- Inner ring of a reducer's output bearing; joins the flexible cup behind it to the output shaft's disc in front. Stations in mm from the face the cup lies on, output positive.
- Balls: 27 of 1.5 on a 13 circle at 1.4; four-point contact at 45 degrees.
- Housing bore: 13.4 up to 3.2, then 15.
- Seal lip: 13.85 free bore, at 4.85, pushed on from the front. Shield bore 14.2.
- Cup: boss 0.8 thick with a 2 H7 hole, then a plate 1.2 thick with a 2.05 hole. Three M1.6 x 4 screws on a 4.6 circle; three 1 x 4 slotted spring pins midway between, flush with the plate.
- Disc: face at 7.1, spigot 4.995 x 1.5. Three M2 screws on a 9.8 circle reach 2.75 in; three more of the same spring pins midway between reach 3 in.
- Loads: 0.9 N m; 100 N sideways at 12.65; 300 N inward.
- Yearly need: 1,500.

The ball track decides the material: 100Cr6, turned from bar, with the track induction hardened and ground. Its section is a pointed arch of 0.8 mm radii, so one row takes thrust and tilt.

The body is 12.6 mm across at the track and steps up to 14 mm at 3.6 mm. The M2 threads reach out to 5.9 mm radius. Behind its front cone, the wide end leaves 1.1 mm of wall outside them; the narrow one would leave 0.4 mm. The same 14 mm is the seal's ground track, and a cone down to 13.5 mm at the front opens the lip as it slides on.

At the rear a ground spigot, 1.995 mm across and 1.6 mm long, passes through the boss and 0.8 mm into the plate. It alone centres the cup. The pins only carry torque, and they spring a little, so their holes need no tight position. The rear pin holes are 2 mm deep, which sets the pins flush. The front ones are 3.6 mm, so a long pin can't hold the disc off its face.

CAD program (build123d, mm):

```python
"""Output hub. Inner race, with the cup on its rear face and the output shaft on its front. Origin: the rear face."""

from math import radians, sqrt, tan
from build123d import *

FINE_EDGE = 0.1
LEAD_IN = 0.3
M2, M2_PITCH = 2, 0.4
M1_6, M1_6_PITCH = 1.6, 0.35
DRILL_POINT = 140
SPIGOT_PLAY = 0.005  # comes off both ground spigots, which alone centre the cup and the output shaft
RACE_Z = 7
BALL_D = 1.5
BALL_CIRCLE = 13
RACE_R = 0.8  # each flank of the pointed arch touches the ball at 45 degrees
RACE_OFFSET = (RACE_R - BALL_D / 2) / sqrt(2)
HUB_D = 12.6
HUB_Z = 5.6
HUB_FRONT_D, HUB_FRONT_Z = 14, 12.7
HUB_STEP_Z = 9.2  # the wide end gives the disc screws their wall and the seal its ground track
SEAL_LEAD, SEAL_LEAD_L = 0.25, 0.5  # the cone that opens the seal's lip
HUB_L = HUB_FRONT_Z - HUB_Z
HUB_PILOT_D, HUB_PILOT_DEPTH = 5, 2.2  # H7
CUP_PILOT_D, CUP_PILOT_L = 2, 1.6  # the hub's spigot, through the cup's H7 hole into the clamp plate
DISC_TAP_DEPTH, DISC_DRILL_DEPTH = 3.4, 4.1
CUP_TAP_DEPTH, CUP_DRILL_DEPTH = 2.6, 3.3
DISC_CIRCLE, DISC_SCREWS = 9.8, 3
DISC_PIN_DEPTH = 3.6  # the hub's holes have room for the longest pin
BOSS_T = 0.8
PLATE_T = 1.2
CUP_CIRCLE, CUP_SCREWS = 4.6, 3
CUP_SCREW_START, PIN_START = 0, 60
PIN_D = 1
PIN_L = 4
PIN_SINK_D = 1.4  # wider than a free pin
CUP_PIN_DEPTH = PIN_L - BOSS_T - PLATE_T


def half_section(*corners):
    """The half section of a turned piece through (diameter, z) corners."""
    with BuildSketch(Plane.XZ) as section:
        with BuildLine():
            Polyline(*[(d / 2, z) for d, z in corners], close=True)
        make_face()
    return section.sketch


def rims(piece, *places):
    """The round edges about Z at these (diameter, z)."""
    return [e for e in piece.edges().filter_by(GeomType.CIRCLE) for d, z in places
            if abs(e.radius - d / 2) < 1e-4 and (e.arc_center - Vector(0, 0, z)).length < 1e-4]


def raceway(x, z):
    """The ball track's section about (x, z): four arcs that make two pointed arches."""
    with BuildSketch(Plane.XZ) as track:
        with Locations((x, z)):
            Rectangle(2 * RACE_R, 2 * RACE_R)
        for across in (-1, 1):
            for along in (-1, 1):
                with Locations((x + across * RACE_OFFSET, z + along * RACE_OFFSET)):
                    Circle(RACE_R, mode=Mode.INTERSECT)
    return track.sketch


def blind_hole(d, depth, drill_d=None, drill_depth=None, sink=FINE_EDGE):
    """The solid of a chamfered hole that ends in the drill's point; a thread stands at its major diameter."""
    drill_d, drill_depth = drill_d or d, drill_depth or depth
    point = drill_d / 2 / tan(radians(DRILL_POINT / 2))
    core = [(drill_d, -depth), (drill_d, -drill_depth)] if drill_d < d else []
    with BuildPart() as hole:
        revolve(half_section((0, 0), (d + 2 * sink, 0), (d, -sink), (d, -depth), *core, (0, -drill_depth - point)), Axis.Z)
    return hole.part


with BuildPart() as hub:
    floor, step, spigot = HUB_L - HUB_PILOT_DEPTH, HUB_STEP_Z - HUB_Z, CUP_PILOT_D - SPIGOT_PLAY
    revolve(half_section((0, -CUP_PILOT_L), (spigot, -CUP_PILOT_L), (spigot, 0), (HUB_D, 0), (HUB_D, step), (HUB_FRONT_D, step),
                         (HUB_FRONT_D, HUB_L - SEAL_LEAD_L), (HUB_FRONT_D - 2 * SEAL_LEAD, HUB_L),
                         (HUB_PILOT_D, HUB_L), (HUB_PILOT_D, floor), (0, floor)), Axis.Z)
    chamfer(rims(hub, (spigot, -CUP_PILOT_L), (HUB_D, 0), (HUB_PILOT_D, HUB_L)), LEAD_IN)
    chamfer(rims(hub, (HUB_FRONT_D, step)), FINE_EDGE)
    revolve(raceway(BALL_CIRCLE / 2, RACE_Z - HUB_Z), Axis.Z, mode=Mode.SUBTRACT)
    with Locations((0, 0, HUB_L)), PolarLocations(DISC_CIRCLE / 2, DISC_SCREWS):
        add(blind_hole(M2, DISC_TAP_DEPTH, M2 - M2_PITCH, DISC_DRILL_DEPTH), mode=Mode.SUBTRACT)
    with Locations((0, 0, HUB_L)), PolarLocations(DISC_CIRCLE / 2, DISC_SCREWS, PIN_START):
        add(blind_hole(PIN_D, DISC_PIN_DEPTH, sink=(PIN_SINK_D - PIN_D) / 2), mode=Mode.SUBTRACT)
    with PolarLocations(CUP_CIRCLE / 2, CUP_SCREWS, CUP_SCREW_START):
        add(blind_hole(M1_6, CUP_TAP_DEPTH, M1_6 - M1_6_PITCH, CUP_DRILL_DEPTH), (180, 0, 0), mode=Mode.SUBTRACT)
    with PolarLocations(CUP_CIRCLE / 2, CUP_SCREWS, PIN_START):
        add(blind_hole(PIN_D, CUP_PIN_DEPTH), (180, 0, 0), mode=Mode.SUBTRACT)

result = hub.part
```
